- This shaft takes power from a wheel that the motor drives and passes it to the next, slower wheel.
- Lengths are from the front face of the front bearing.
- Ball bearings with 15 mm bore: 0 to 13 and 75 to 88.
- Driven wheel: bore 17 mm, from 61 to 75, keyway 5 mm wide and 2.3 mm deep. The shaft is pushed into it inside the housing, so the wheel must turn freely until the key enters.
- Next wheel: 67 teeth, module 1.25, 20 degrees, 15 degree right-hand helix, from 48 to 60, centre distance 55.65 mm, reduction about 3.5.
- Access: a 42 mm bore at the front.
- Peak torque 28 Nm, tooth force 2.3 kN, both directions, up to 540 rpm, splashed with oil.
- Flanks stay unground. 5,000 a year.

Nineteen teeth give the reduction and a tooth root of 21.5 mm diameter. Loose on a 17 mm seat, such a pinion would have no metal over its keyway, which reaches 10.8 mm from the axis against a root radius of 10.7 mm. Pinion and shaft are therefore one piece of 16MnCr5, turned from 28 mm bar, hobbed and carburised, with the seats ground.

The pinion is 15 mm wide, from 46 to 61, and covers the next wheel with some overlap. Its rear face locates the driven wheel. In front of it the shaft is 21 mm, just under the tooth root, for 16 mm, so the hob can run out. A 24 mm collar then forms the shoulder for the front bearing.

The wheel seat is 17.025 mm, a press fit, and ends in 3.5 mm at 16.97 mm where the wheel can turn to meet the key.

CAD program (CadQuery, mm):

```python
"""First pinion shaft.

The solid starts at z = 0, on the front face of the front bearing. Stations (..._X) count from the housing's front face, 3 mm behind it, so each is 3 mm less than the length in the brief.
"""

import math
import cadquery as cq

BREAK = 0.5  # chamfer on turned edges

BEARING_BORE, BEARING_WIDTH = 15, 13
KEY_SEAT, KEY_WIDTH, KEY_HEIGHT, KEY_LENGTH, KEY_IN_SHAFT, KEY_X = 17, 5, 5, 12, 3, 64.3  # DIN 6885, A with round ends
HELIX, PRESSURE_ANGLE, BACKLASH = 15, 20, 0.08  # backlash of each gear
TIGHT = 0.025
K6 = 0.01
PILOT = 0.03
WHEEL_X, WHEEL_WIDTH = 58, 10
MODULE, TEETH, HAND, PINION_X, PINION_WIDTH = 1.25, 19, -1, 43, 15
HUB_REAR = 4  # how far it stands out of the toothed rim

FRONT_SEAT_X = 10
FRONT_BEARING_X = FRONT_SEAT_X - BEARING_WIDTH
FIRST_REAR_X = WHEEL_X + WHEEL_WIDTH + HUB_REAR
FIRST_FLOOR_X = FIRST_REAR_X + BEARING_WIDTH
COLLAR_X = PINION_X - 16  # the hob runs out between collar and pinion
STEPS = [
    (BEARING_BORE + K6, FRONT_SEAT_X),
    (24, COLLAR_X),
    (21, WHEEL_X),
    (KEY_SEAT + TIGHT, FIRST_REAR_X - 4),
    (KEY_SEAT - PILOT, FIRST_REAR_X - BREAK),
    (BEARING_BORE + K6, FIRST_FLOOR_X),
]  # (diameter, end)
LEADS = {COLLAR_X: 0, FIRST_REAR_X - BREAK: 0.3}


def polar(radius, angle):
    return radius * math.cos(math.radians(angle)), radius * math.sin(math.radians(angle))


def teeth():
    """The helical involute rim as a full disc, with a tooth on +X at z = 0."""
    radius = MODULE * TEETH / math.cos(math.radians(HELIX)) / 2
    tip = radius + MODULE
    pressure = math.atan(math.tan(math.radians(PRESSURE_ANGLE)) / math.cos(math.radians(HELIX)))
    base, root, step = radius * math.cos(pressure), tip - 2.25 * MODULE, 360 / TEETH
    at_pitch = math.pi / 2 / TEETH - BACKLASH / radius / 2
    flank = []
    for share in (0, 0.15, 0.4, 0.7, 1):
        r = max(base, root) + share * (tip - max(base, root))
        roll = math.acos(base / r)
        flank.append((r if share else root, math.degrees(at_pitch + math.tan(pressure) - pressure - math.tan(roll) + roll)))
    section = cq.Workplane("XY").moveTo(*polar(root, -flank[0][1]))
    for k in range(TEETH):
        rising = [polar(r, k * step - half) for r, half in flank]
        falling = [polar(r, k * step + half) for r, half in reversed(flank)]
        section = (
            section.spline(rising[1:], includeCurrent=True)
            .lineTo(*falling[0])
            .spline(falling[1:], includeCurrent=True)
            .lineTo(*polar(root, (k + 1) * step - flank[0][1]))
        )
    twist = HAND * math.degrees(math.tan(math.radians(HELIX)) / radius)  # degrees in a millimetre of width
    return section.close().twistExtrude(PINION_WIDTH, twist * PINION_WIDTH)


def shaft_profile():
    """(radius, z) along a stepped shaft, with a 30 degree lead-in on each free edge."""
    radii, ends, points = [0, *(d / 2 for d, _ in STEPS), 0], [FRONT_BEARING_X, *(x for _, x in STEPS)], []
    for before, r, after, start, end in zip(radii, radii[1:], radii[2:], ends, ends[1:]):
        for x, neighbour, way in ((start, before, 1), (end, after, -1)):
            lead, z = LEADS.get(x, BREAK), x - FRONT_BEARING_X
            points += [(r - lead, z), (r, z + way * lead * math.sqrt(3))][::way] if 0 < lead < r - neighbour else [(r, z)]
    return points


profile = shaft_profile()
body = (
    cq.Workplane("XZ")
    .polyline([(0, 0), *profile, (0, profile[-1][1])])
    .close()
    .revolve(360, (0, 0, 0), (0, 1, 0))
    .union(teeth().translate((0, 0, PINION_X - FRONT_BEARING_X)))
)

key_seat = (
    cq.Workplane("YZ", origin=(KEY_SEAT / 2 - KEY_IN_SHAFT, 0, KEY_X - FRONT_BEARING_X))
    .slot2D(KEY_LENGTH, KEY_WIDTH, 90)
    .extrude(KEY_HEIGHT)
)

result = body.cut(key_seat)
```
